- Lid of the electrical cabinet on a demolition robot that works in concrete dust.
- Datum: the cabinet's middle; x along it, y up.
- The cabinet's rim measures 570 × 250 mm outside, and is the edge of a 4 mm wall. Behind it stand eight M6 threads, at x = ±263 and ±87.7, y = ±111.
- A rubber gasket, 4 mm thick, lies on the rim and is to be pressed to 3 mm.
- The lid carries a filter fan at x = 190 and an outlet filter at x = −195, both at y = 0. Their bodies are 90 mm square and go through the lid; their M5 screws sit 54 mm either side of centre in x and y.
- An M6 earth stud is needed at (90, −85).
- Pressure inside: 0.02 bar at most.
- The electrician opens it from outside.
- 100 a year.

Dust gets in wherever the gasket is loose, so the lid has to stay flat between its screws. I use 4 mm S235, laser-cut as a plain 570 × 250 mm plate. It covers the rim exactly, and its 10 mm corners leave nothing to catch on.

Eight 6.6 mm holes match the cabinet's threads. Along the long sides the screws stand 175 mm apart, along the short sides 222 mm.

The two filters sit in openings 92 mm square, 1 mm clear of their bodies all round. Their screws go straight into threads in the lid: 4 mm gives M5 five turns, so there are no nuts to drop among live parts. The earth stud is screwed in the same way. It is needed because gasket and paint part the lid from the cabinet, and its screws alone are no reliable earth path.

A folded edge would make a stiffer lid, but the flat plate needs no bending. The internal pressure of 0.02 bar is only 285 N on the whole lid; the gasket pushes harder. Solid rubber squeezed by a quarter gives about 1 MPa, or 4 N per mm of the 4 mm wall. On the short sides that load would bow the 44 mm strip beside the outlet filter by 2.6 mm, and the squeeze is only 1 mm. So a solid gasket would leave the joint almost loose there, and dust would get in.

I therefore ask the gasket's designer for closed-cell EPDM sponge, 4 mm thick, that takes no more than 0.1 MPa to press to 3 mm. The bow is then under 0.3 mm, and at least 0.7 mm of squeeze is left. A tight M6 screw would crush the sponge, so I also ask for a steel spacer in the gasket round each screw, 12 mm across and 3 mm thick. The model below holds only the lid.

The model, in CadQuery:

```python
"""Cabinet lid."""

import cadquery as cq

CLEAR = {4: 4.5, 5: 5.5, 6: 6.6, 8: 9, 10: 11, 12: 13.5, 16: 17.5, 20: 22}
BOX_SIZE = (570, 250, 180)
BOX_WALL_T = 4
BOX_POST = 20
BOX_LID_T = 4  # stiff enough for a sponge gasket, not for solid rubber
VENTS, VENT_HOLE, VENT_SCREWS = {"Cabinet fan": (190, 45), "Cabinet outlet": (-195, 12)}, 92, 54  # place on the lid and depth behind it; 60 m3/h take 100 W away at 5 K
LID_EARTH = (90, -85)


def both_sides(points):
    return [(x, side * y) for x, y in points for side in (1, -1)]


def corners(x, y):
    return both_sides([(x, y), (-x, y)])


BOX_POSTS = both_sides([((BOX_SIZE[0] / 2 - BOX_WALL_T - BOX_POST / 2 - 8) * k / 3, BOX_SIZE[1] / 2 - BOX_WALL_T - BOX_POST / 2) for k in (-3, -1, 1, 3)])
VENT_HOLES = [(at + x, y) for at, _ in VENTS.values() for x, y in corners(VENT_SCREWS, VENT_SCREWS)]

vents = (
    cq.Workplane("XY")
    .pushPoints([(x, 0) for x, _ in VENTS.values()])
    .rect(VENT_HOLE, VENT_HOLE)
    .extrude(BOX_LID_T)
    .edges("|Z")
    .fillet(2)
)

lid = (
    cq.Workplane("XY")
    .box(BOX_SIZE[0], BOX_SIZE[1], BOX_LID_T, centered=(True, True, False))
    .edges("|Z")
    .fillet(10)
    .cut(vents)
    .faces(">Z")
    .workplane(origin=(0, 0, BOX_LID_T))
    .pushPoints(BOX_POSTS)
    .hole(CLEAR[6])
    .pushPoints(VENT_HOLES)
    .hole(5)
    .pushPoints([LID_EARTH])
    .hole(6)
)

result = lid
```
